Two of these form the sides of a drone's motor pod, 24 mm apart. Datum: x = 0 at the motor's axis, positive outboard; z = 0 at the arm tube's axis.

- Tube clamps, 32 mm high: M2.5 screws at x = −64 and −48, z = ±13.
- Cross spacers: M2.5 at (29, 8.3) and (3.5, −12.5).
- Controller floor: M2.5 at x = −25 and −3, z = −13.3.
- The motor stands on a 2 mm plate whose top is at z = 9. Its tabs, 9 mm long, enter each side at x = −20 and 0 and are bonded.
- The motor's flange, 49 mm across, has its underside at z = 12.
- Load: each side takes half of 34 N thrust, upward at x = 0.
- Open to rotor wash, dust and knocks, −10 to 40 °C.
- Twelve per aircraft, 1,800 a year. The depot replaces them, so left and right should not differ.

Every neighbour is held through a hole or a slot, so a flat plate is enough. Routed G10 laminate needs no tool of its own, and a flat outline serves on either side of the pod.

At x = −35, just outboard of the clamps, the plate is 28 mm high. There 17 N × 35 mm = 595 N mm acts on 1.5 × 28² / 6 = 196 mm³, or 3 MPa. A thickness of 1.5 mm is ample.

The outline is 101.5 mm long and 33 mm high at the clamps. Under the motor its top edge drops to z = 11.5, which leaves 0.5 mm below the flange. The lower outboard corner is rounded to 25 mm.

Tab slots are 2.1 mm wide and 11.1 mm long, so the cutter's round ends lie beyond the 9 mm tabs. Screw holes are 2.8 mm. Two further slots open the plate, one between the clamps and one outboard of the motor's axis.

The model, in FreeCAD:

```python
"""Pod side. Here x = 0 is the arm's hinge pivot, 312 mm inboard of the motor's axis, and the sketch's y is the brief's z."""

import math

import FreeCAD as App
import Part
from FreeCAD import Vector

PLATE, THIN = 2, 1.5  # laminate sheet
CLEAR = {2: 2.4, 2.5: 2.8, 3: 3.4}  # clearance holes by thread
TAB_PLAY = 0.1
MOTOR_X, MOTOR_Z = 312, 9
POD_SIDE = [(243.5, -16.5, 3), (325, -16.5, 25), (345, -2, 12), (345, 12.5, 3), (336, 12.5), (334, 11.5, 3), (277, 11.5, 5), (269, 16.5, 4), (243.5, 16.5, 3)]
CLAMP_X, CLAMP_BOLT_Z = (248, 264), 13
POD_SPACERS = [(341, 8.3), (315.5, -12.5)]
POD_SLOTS = [(256, 0, 15, 5, 90), (326, -1.5, 17, 5.5, 35)]  # x, z, length, width, angle
MOTOR_TABS = (-20, 0)
TAB = 9
POD_FLOOR_Z = -16.3
POD_FLOOR_T = 6
FLOOR_SCREWS = (-25, -3)
SIDES = (-1, 1)


def outline(corners):
    """A closed face through corners (x, y) or (x, y, radius)."""
    points = [Vector(corner[0], corner[1], 0) for corner in corners]
    ends = []  # where each corner starts and stops
    arcs = []
    for i, (x, y, *radius) in enumerate(corners):
        p = points[i]
        if not radius:
            ends.append((p, p))
            arcs.append(None)
            continue
        r = radius[0]
        back = (points[i - 1] - p).normalize()
        ahead = (points[(i + 1) % len(points)] - p).normalize()
        half = back.getAngle(ahead) / 2
        inward = (back + ahead).normalize()
        start = p + back * (r / math.tan(half))
        stop = p + ahead * (r / math.tan(half))
        middle = p + inward * (r / math.sin(half) - r)
        ends.append((start, stop))
        arcs.append(Part.Arc(start, middle, stop).toShape())
    edges = []
    for i, arc in enumerate(arcs):
        if arc:
            edges.append(arc)
        edges.append(Part.LineSegment(ends[i][1], ends[(i + 1) % len(ends)][0]).toShape())
    return Part.Face(Part.Wire(edges))


def circles(d, places):
    return [Part.makeCylinder(d / 2, THIN, Vector(x, y, 0)) for x, y in places]


def slot(x, y, length, width, angle=0):
    r = width / 2
    c = length / 2 - r
    wire = Part.Wire([
        Part.LineSegment(Vector(-c, -r, 0), Vector(c, -r, 0)).toShape(),
        Part.Arc(Vector(c, -r, 0), Vector(c + r, 0, 0), Vector(c, r, 0)).toShape(),
        Part.LineSegment(Vector(c, r, 0), Vector(-c, r, 0)).toShape(),
        Part.Arc(Vector(-c, r, 0), Vector(-c - r, 0, 0), Vector(-c, -r, 0)).toShape(),
    ])
    wire.rotate(Vector(0, 0, 0), Vector(0, 0, 1), angle)
    wire.translate(Vector(x, y, 0))
    return Part.Face(wire).extrude(Vector(0, 0, THIN))


def tab_slot(x, y, length, thickness, angle=0):
    return slot(x, y, length + thickness + TAB_PLAY, thickness + TAB_PLAY, angle)


part = outline(POD_SIDE).extrude(Vector(0, 0, THIN))
cuts = circles(CLEAR[2.5], [(x, s * CLAMP_BOLT_Z) for x in CLAMP_X for s in SIDES] + POD_SPACERS)
for opening in POD_SLOTS:
    cuts.append(slot(*opening))
for x in MOTOR_TABS:
    cuts.append(tab_slot(MOTOR_X + x, MOTOR_Z - PLATE / 2, TAB, PLATE))
cuts += circles(CLEAR[2.5], [(MOTOR_X + x, POD_FLOOR_Z + POD_FLOOR_T / 2) for x in FLOOR_SCREWS])

result = part.cut(cuts)
Part.show(result)
```
